- Closes the underside of a robot's cast aluminium foot, and carries the supply board and the earth connection inside it.
- Datum: the foot's vertical axis at floor level, x pointing away from the supply lead.
- Seat: a ledge facing down, 9 mm above the floor, in a round recess of 205 mm; the opening inside the ledge is 184.
- Threads in the ledge: four M3, 6 deep, on a 194 circle at 45° to x.
- Board: stands on four spacers with M3 male threads 5 long, at x = −55 and 15, y = ±25.
- Earth: a ring terminal 1 thick under an M4 × 6 screw at (−70, 45). It needs a conducting path to the foot.
- Nothing may touch the floor plate or stick out below the recess.
- Loads are the board's weight and handling. Indoors, dusty.
- Needed: 300 a year.

Thickness decides this part. The spacers' threads are 5 mm long and the earth screw has 5 left under its terminal, so a 5 mm plate tapped right through takes both in full, with no nuts and nothing below. In a recess 9 deep it leaves 4 mm, and the 3 mm heads of the M3 screws clear the floor by 1.

The shape is a flat disc, so it is laser cut from 5052-H32 sheet. The holes are then drilled and tapped in a jig. The metal stays bare, since paint or anodising would break the earth path to the foot.

At 204 mm the disc has 0.5 all round in the recess and laps the ledge by 10. Four 3.4 holes on the 194 circle take its screws. It weighs about 440 g.

The part in build123d (millimetres):

```python
"""Bottom cover. z = 0 is its underside, 4 above the floor."""

from dataclasses import dataclass
from math import cos, radians, sin
from build123d import *

PITCH = {2: 0.4, 2.5: 0.45, 3: 0.5, 4: 0.7, 5: 0.8, 6: 1, 8: 1.25, 10: 1.5}
CLEARANCE = {2: 2.4, 2.5: 2.9, 3: 3.4, 4: 4.5, 5: 5.5, 6: 6.6, 8: 9, 10: 11}
BOTTOM = (Align.CENTER, Align.CENTER, Align.MIN)
TOP = (Align.CENTER, Align.CENTER, Align.MAX)


def polar(radius, angle):
    return radius * cos(radians(angle)), radius * sin(radians(angle))


def bolt_circle(diameter, count, start=0):
    return tuple(polar(diameter / 2, start + 360 * k / count) for k in range(count))


@dataclass(frozen=True)
class Holes:
    """Like holes, going down from the height top of a face. kind: "drill", "tap" or "ream"."""
    spots: tuple
    d: float
    top: float
    depth: float
    kind: str = "drill"
    blind: bool = False
    counterbore: tuple = None  # diameter, depth

    @property
    def pilot(self):
        """Diameter and full depth of the drill that goes first."""
        if self.kind == "tap":
            return self.d - PITCH[self.d], self.depth + (3 if self.blind else 4) * PITCH[self.d]
        if self.kind == "ream":
            return round(self.d - 0.2, 1), self.depth + (0.6 if self.blind else 1.5)
        return self.d, self.depth + (0 if self.blind else 0.5)

    def places(self, lift=0):
        return [Pos(x, y, self.top + lift) for x, y in self.spots]


@dataclass(frozen=True)
class RadialHoles:
    """Like holes, going in from a round face toward its axis."""
    outside_d: float
    height: float
    angles: tuple
    d: float
    depth: float
    pitch: float = 0  # of the thread, if they are tapped
    countersink: float = 0

    def places(self, lift=0):
        return [Rot(0, 0, a) * Pos(self.outside_d / 2 + lift, 0, self.height) * Rot(0, 90, 0) for a in self.angles]


def drill(*patterns, face=Plane.XY):
    """Cuts hole patterns into the part that is being built."""
    for holes in patterns:
        if isinstance(holes, RadialHoles):
            with Locations(*(face.location * place for place in holes.places(1))):
                Cylinder(holes.d / 2, holes.depth + 1, align=TOP, mode=Mode.SUBTRACT)
                if holes.countersink:
                    Cone(1, holes.countersink / 2 + 1, holes.countersink / 2, align=TOP, mode=Mode.SUBTRACT)
            continue
        with Locations(*(face.location * place for place in holes.places())):
            pilot_d, pilot_depth = holes.pilot
            Cylinder(holes.d / 2, holes.depth if holes.blind else pilot_depth, align=TOP, mode=Mode.SUBTRACT)
            if holes.blind and holes.kind != "drill":
                Cylinder(pilot_d / 2, pilot_depth, align=TOP, mode=Mode.SUBTRACT)
            if holes.counterbore:
                Cylinder(holes.counterbore[0] / 2, holes.counterbore[1], align=TOP, mode=Mode.SUBTRACT)


COVER_D, COVER_SHEET, COVER_RECESS, COVER_LEDGE, LEDGE_TOP = 204, 5, 9, 10, 15
COVER_HOLES = Holes(bolt_circle(COVER_D - COVER_LEDGE, 4, 45), 3, -COVER_RECESS, LEDGE_TOP - COVER_RECESS, "tap")
BASE_BOARD_SPOTS = tuple((x, y) for x in (-35, 35) for y in (-25, 25))
BASE_BOARD_AT = -20
COVER_CLEARANCES = Holes(COVER_HOLES.spots, CLEARANCE[3], COVER_SHEET, COVER_SHEET)
COVER_TAPS = Holes(tuple((x + BASE_BOARD_AT, y) for x, y in BASE_BOARD_SPOTS), 3, COVER_SHEET, COVER_SHEET, "tap")
EARTH_TAP = Holes(((-70, 45),), 4, COVER_SHEET, COVER_SHEET, "tap")

with BuildPart() as cover:
    Cylinder(COVER_D / 2, COVER_SHEET, align=BOTTOM)
    drill(COVER_CLEARANCES, COVER_TAPS, EARTH_TAP)

result = cover.part
```
